- Purpose: hold a parachute's 2 mm cord against a drone's hull in wind and vibration, and let it go when the canopy pulls it upward. The canopy's load is taken elsewhere.
- Hull: 1.5 mm plastic wall, straight lengthwise and bulging in height with a radius of 107.2 mm. The bulge is widest 9.6 mm below the clip's middle.
- The wall can be drilled, and is reached from inside before the drone is assembled.
- Outdoors, -10 to +40 °C, rain and sun.
- Four on each drone, 800 a year.

The cord must leave upward, so this is an open hook: a slot 2.6 mm wide and 9.4 mm deep, open at the top, behind a 2.2 mm lip. A closed eye would hold the cord back when the canopy opens. But the 2 mm cord lies loose in the slot, with 0.6 mm of play, and in a plain slot only its own weight would keep it down: shaking above 1 g or a gust from below could lift it out. So the lip has a rounded ridge, 0.9 mm high, along the top of its inner face. That narrows the mouth to 1.7 mm, so the cord is pressed in by thumb and the canopy pulls it out. Its hold in vibration and its release still have to be tested.

It is printed in PA12 powder, many to a batch, which needs no mould for so small a piece. The body is 10 mm wide and 15 mm high and stands 7 to 8.4 mm off the hull. Its back is hollowed to the hull's radius, so it beds over its full height and can't rock.

One 2.2 mm tapping screw comes from inside the hull, so no head shows or catches the cord. Its 1.8 mm hole lies in the solid foot below the slot, with at least 1.6 mm of nylon above and below, and ends about 1 mm short of the front.

CAD program (CadQuery, mm):

```python
"""Cord clip. Hook for the parachute's cord; its back fits the hull. X points away from the hull, Z up from the clip's middle."""

import math
import cadquery as cq

HULL_Z = (320, 393)
HULL_R, HULL_BULGE_Z, SEAM_R = 139, 352, 131
DRIP_R = 134
HULL_WALL = 1.5
CLIP_Z = 362
CLIP_SIZE = (10, 15)
CLIP_SCREW_Z = -4.7
RIDGE_X, RIDGE_H, RIDGE_ROUND = 3.9, 1.8, 0.7  # on the lip's inner face; it narrows the mouth to 1.7 mm, which keeps the cord in

BAND = cq.Edge.makeThreePointArc(
    cq.Vector(DRIP_R, HULL_Z[0], 0), cq.Vector(HULL_R, HULL_BULGE_Z, 0), cq.Vector(SEAM_R, HULL_Z[1], 0)
)
BAND_MID, BAND_ARC = BAND.arcCenter().y, BAND.radius()
CLIP_LEAN = math.asin((CLIP_Z + CLIP_SCREW_Z - BAND_MID) / BAND_ARC)
OUTWARD = cq.Vector(math.cos(CLIP_LEAN), 0, math.sin(CLIP_LEAN))
CLIP_SCREW = cq.Plane(
    origin=cq.Vector(-BAND_ARC, 0, BAND_MID - CLIP_Z) + OUTWARD * (BAND_ARC - HULL_WALL - 0.04),
    xDir=(0, 1, 0),
    normal=OUTWARD,
)  # from inside

wide, high = CLIP_SIZE
hook = [
    (-3, -high / 2),
    (7, -high / 2),
    (7, high / 2),
    (RIDGE_X, high / 2),
    (RIDGE_X, high / 2 - RIDGE_H),
    (4.8, high / 2 - RIDGE_H),
    (4.8, 5.6 - high / 2),
    (2.2, 5.6 - high / 2),
    (2.2, high / 2),
    (-3, high / 2),
]
clip = (
    cq.Workplane("XZ")
    .polyline(hook)
    .close()
    .extrude(wide / 2, both=True)
    .edges("|Y")
    .filter(lambda e: abs(e.Center().x - RIDGE_X) < 0.01)
    .fillet(RIDGE_ROUND)
)
hull = (
    cq.Workplane("XZ")
    .center(-BAND_ARC, BAND_MID - CLIP_Z)
    .circle(BAND_ARC + 0.02)
    .extrude(wide, both=True)
)
screw_hole = cq.Workplane(CLIP_SCREW).circle(1.8 / 2).extrude(7.4)

result = clip.cut(hull).cut(screw_hole)
```
